A 12-tooth pinion drives three gears, each of which turns a crank three times slower. Design the gear; we need 9,000 a year.

The pinion has module 1.75, 20 degrees, a profile shift of +0.3, and runs 42 mm from the crank's axis. Its teeth cover heights −1 to +10, counted from the circlip that the gear rests on. They are full up to +5.5; above that a cone takes them down to below their roots, to centre the pinion between the gears. It is pushed in from below, unseen, after the gears are in place.

The crank has nine straight-sided spline teeth, 15 across and 2.07 wide, with a second circlip groove that starts at +5. The gear is pressed onto them with 0.01 mm of grip on each flank, so that it neither rocks nor adds play. The gear sits in a pocket 70 across with its floor at −1, in grease.

A tooth carries 254 N at rated load and 1,030 N in a stop. All three gears must go on in time with each other, and the fitter needs to see that they are. We can't grind teeth, so leave room for distortion: 0.17 mm of play in the mesh is allowed.

Three times slower means 36 teeth. A shift of −0.3 answers the pinion's +0.3 and keeps the 42 mm centres. The tips come to 65.45, about 2.3 clear of the pocket.

Nine splines under 36 teeth give four teeth to each spline, so the gear is in time whichever way it goes on. A shallow dot on the hub shows the fitter that all three point alike.

The blank is turned from 16MnCr5 bar, its spline broached and the teeth hobbed from that spline, then carburised. The quench can move the spline by more than its 0.01 of grip, so the first broach leaves stock on the flanks, and a hard broach brings the slots to 2.05 wide afterwards. For that cut the gear is held by its teeth, to keep all three in time: 0.02 astray at the spline would be 0.09 at the pitch circle. Each tooth is 0.085 thinner than nominal, which is the gear's half of the permitted play.

The rim is 8 wide, but the second circlip sits at +5. A recess 28 across and 3 deep brings the hub down to 5 and gives the circlip its place. Underneath, a 1 mm chamfer at the tips guides the pinion in, and a lead-in 0.5 deep at the bore finds the spline.

The part in build123d (millimetres):

```python
"""Spur gear."""

from math import acos, cos, degrees, pi, radians, sin, tan
from build123d import *

MODULE, PRESSURE_ANGLE = 1.75, 20
GEAR_TEETH = 36
SHIFT = 0.3  # plus on the pinion, minus on the gears
BACKLASH = 0.085  # off each tooth: room for the quench and for the three gears' timing
BIG_EDGE, SMALL_EDGE = 1, 0.3
ROOT = 0.4  # radius at the foot of a turned shoulder
SPLINE_TEETH, SPLINE_D, SPLINE_BORE = 9, 15, 13  # four gear teeth to each, so that a gear is in time in every position
SPLINE_GAP_R, SPLINE_ROOT, SPLINE_FLANK = 6.8, 1.3, 20
SPLINE_MOUTH_D, SPLINE_MOUTH = 16, 0.5  # lead-in on the gear's underside
GEAR_W = 8
GEAR_RECESS_D, GEAR_RECESS_DEPTH = 28, 3
HUB_W = GEAR_W - GEAR_RECESS_DEPTH
DOT_D, DOT_DEPTH, DOT_R, DOT_ANGLE = 1.5, 0.3, 11, 170  # timing mark


def polar(r, angle):
    return r * cos(radians(angle)), r * sin(radians(angle))


SPLINE_ANGLES = [(k + 0.5) * 360 / SPLINE_TEETH for k in range(SPLINE_TEETH)]  # the gaps; a tooth stands on +x


def section(corners):
    """Half section of a turned piece from (r, z) corners; a third number is a chamfer or, if negative, a radius."""
    with BuildSketch() as half:
        with BuildLine():
            Polyline(*[c[:2] for c in corners], close=True)
        make_face()
        for r, z, size in (c for c in corners if len(c) == 3):
            corner = half.vertices().sort_by_distance((r, z, 0))[0]
            if size > 0:
                chamfer(corner, size)
            else:
                fillet(corner, -size)
    return Plane.XZ * half.sketch


def tip_d(teeth, shift):
    return MODULE * (teeth + 2 + 2 * shift)


def spur_teeth(teeth, shift):
    """Outline of an involute wheel, its first tooth on +x."""
    involute, angle, pitch = lambda a: tan(a) - a, radians(PRESSURE_ANGLE), 360 / teeth
    tip, base = tip_d(teeth, shift) / 2, teeth * MODULE / 2 * cos(angle)
    root, thickness = tip - 2.25 * MODULE, MODULE * (pi / 2 + 2 * shift * tan(angle)) - BACKLASH
    half = lambda r: degrees(thickness / (teeth * MODULE) + involute(angle) - involute(acos(min(base / r, 1))))
    radii = [base + (tip - base) * (k / 6) ** 1.5 for k in range(7)]
    with BuildLine(mode=Mode.PRIVATE) as tooth:
        for way in (-1, 1):
            Spline(*[polar(r, way * half(r)) for r in radii])
            Line(polar(root, way * half(base)), polar(base, way * half(base)))
        CenterArc((0, 0), tip, -half(tip), 2 * half(tip))
        CenterArc((0, 0), root, half(base), pitch - 2 * half(base))
    with BuildSketch() as wheel:
        make_face([edge.rotate(Axis.Z, k * pitch) for k in range(teeth) for edge in tooth.edges()])
    return wheel.sketch


def spline_gap(root, length=3):
    """One gap of the crank's spline, open toward +x: the flanks' outer ends and where they meet the root's radius."""
    x, y = polar(root, 90 + SPLINE_FLANK)
    out_x, out_y = polar(length, SPLINE_FLANK)
    side = [(SPLINE_GAP_R + x + out_x, y + out_y), (SPLINE_GAP_R + x, y)]
    return side + [(x, -y) for x, y in reversed(side)]


def spline_gaps(root):
    """All gaps of the spline."""
    a, b, c, d = spline_gap(root)
    with BuildSketch() as gap:
        with BuildLine():
            Polyline(c, d, a, b)
            RadiusArc(b, c, -root)
        make_face()
    with BuildSketch() as gaps:
        with PolarLocations(0, SPLINE_TEETH, SPLINE_ANGLES[0]):
            add(gap.sketch)
    return gaps.sketch


def spline_hole():
    with BuildSketch() as hole:
        Circle(SPLINE_D / 2 + 0.25)
        add(spline_gaps(SPLINE_ROOT), mode=Mode.SUBTRACT)
        Circle(SPLINE_BORE / 2)
    return hole.sketch


tip = tip_d(GEAR_TEETH, -SHIFT) / 2
with BuildPart() as gear:
    extrude(spur_teeth(GEAR_TEETH, -SHIFT), GEAR_W)
    revolve(section([(0, HUB_W), (GEAR_RECESS_D / 2, HUB_W, -ROOT), (GEAR_RECESS_D / 2, GEAR_W - SMALL_EDGE),
                     (GEAR_RECESS_D / 2 + SMALL_EDGE, GEAR_W), (0, GEAR_W)]), Axis.Z, mode=Mode.SUBTRACT)
    # Lead-ins on the underside, for the crank's spline and for the pinion
    revolve(section([(0, 0), (SPLINE_MOUTH_D / 2, 0), (SPLINE_BORE / 2, SPLINE_MOUTH), (0, SPLINE_MOUTH)]), Axis.Z, mode=Mode.SUBTRACT)
    revolve(section([(tip - BIG_EDGE, 0), (tip + BIG_EDGE, 0), (tip + BIG_EDGE, 2 * BIG_EDGE)]), Axis.Z, mode=Mode.SUBTRACT)
    extrude(spline_hole(), GEAR_W, mode=Mode.SUBTRACT)
    with Locations((*polar(DOT_R, DOT_ANGLE), HUB_W)):
        Hole(DOT_D / 2, DOT_DEPTH)

result = gear.part
```
